Four of a stepper stator's eight poles need a coil that makes the opposite polarity from the same current, which comes to 80,000 coils a year. Each must give about 90 ampere-turns at 4 A, with four in series below 0.52 ohm, round an insulated pole 7.15 mm wide and 35.4 mm long with 0.7 mm corners. Along the pole the wire has from 20.4 to 24.05 mm from the motor's axis, the next pole stands 45° away and a 1.8 mm winding needle must still pass between finished coils; the start lead comes in at the outer end and both leads are at the rear.

At 4 A, 90 ampere-turns means 23 turns. The 3.65 mm along the pole takes five rows of enamelled wire at 0.71 mm pitch, so the turns lie in five layers, and the finish lead takes the place after the last turn.

Copper of 0.65 mm, 0.68 mm over its enamel, is the size that fits. At 94 mm a turn, four coils hold 8.6 m and come to 0.45 ohm. Five layers build out 3.55 mm a side and leave 3.2 mm to the neighbouring coil for the needle.

The coil is wound directly on its pole, in the sense that reverses its field, so the leads need no crossing over. It starts at the outer end and finishes near the inner one. Each turn steps to its next place on one long side, at 16°, which keeps the end turns orderly.

The model, in build123d:

```python
"""Reverse coil. z = 0 is the inner end of the wire's room, 20.4 from the motor's axis, and z points outward along the pole;
x = 0 is the middle of the pole's length."""

from math import radians, tan
from build123d import *

SHEET_T, STATOR_SHEETS = 0.5, 66
STACK_L = STATOR_SHEETS * SHEET_T
WIRE_D = 0.68
WIRE_PITCH = 0.71
TURNS = 23
LAYERS, ROWS = 5, 5  # neighbouring coils leave 3.2 for a needle of 1.8
PLACES = [(layer, row) for layer in range(LAYERS) for row in range(ROWS)[::1 if layer % 2 else -1]][:TURNS + 1]
COIL_W = 7.15
COIL_L = STACK_L + 2.4
COIL_R = 0.7
CROSSING_ANGLE, CROSSING_R = 16, 2  # where a turn steps over to its next place
CROSSING_L = WIRE_PITCH / tan(radians(CROSSING_ANGLE))
HALF_L, HALF_W = COIL_L / 2 - COIL_R, COIL_W / 2 - COIL_R  # the centres of the turns' bends
START_ACROSS = HALF_W - 0.5


def lean(height, angle):
    return height * tan(radians(angle))


def coil_corners(hand):
    """The wire's course round its pole as (point, bend radius); hand -1 is the mirror image. Each turn steps to its next
    place after the turn ahead of it has made room. Both ends lie at +x, the rear: the start by the yoke, the finish by the shoe."""
    def spot(layer, row):
        return COIL_R + (layer + 0.5) * WIRE_PITCH, (row + 0.5) * WIRE_PITCH

    radius, z = spot(*PLACES[0])
    corners = [(HALF_L + radius, START_ACROSS, z, 0)]
    for (layer, row), (next_layer, next_row) in zip(PLACES, PLACES[1:]):
        radius, z = spot(layer, row)
        quarters = ((1, -1), (1, 1), (-1, 1), (-1, -1))[len(corners) == 1:]
        corners += [(u * (HALF_L + radius), v * (HALF_W + radius), z, radius) for u, v in quarters]
        x = 1 - HALF_L + (2 * (LAYERS - layer) - 1 - (next_layer > layer)) * CROSSING_L
        corners.append((x, -HALF_W - radius, z, CROSSING_R))
        radius, z = spot(next_layer, next_row)
        corners.append((x + CROSSING_L, -HALF_W - radius, z, CROSSING_R))
    corners.append((HALF_L, -HALF_W - radius, z, 0))
    return [(Vector(x, hand * y, z), radius) for x, y, z, radius in corners]


hand = -1

corners = coil_corners(hand)
course, last = [], corners[0][0]
for (before, _), (corner, radius), (after, _) in zip(corners, corners[1:], corners[2:]):
    coming, going = (corner - before).normalized(), (after - corner).normalized()
    tangent = lean(radius, coming.get_angle(going) / 2)
    start, end = corner - coming * tangent, corner + going * tangent
    course += [Edge.make_line(last, start), Edge.make_tangent_arc(start, coming, end)]
    last = end
with BuildPart() as coil:
    with BuildSketch(Plane(corners[0][0], z_dir=(0, hand, 0))):
        Circle(WIRE_D / 2)
    sweep(path=Wire([*course, Edge.make_line(last, corners[-1][0])]))

result = coil.part
```
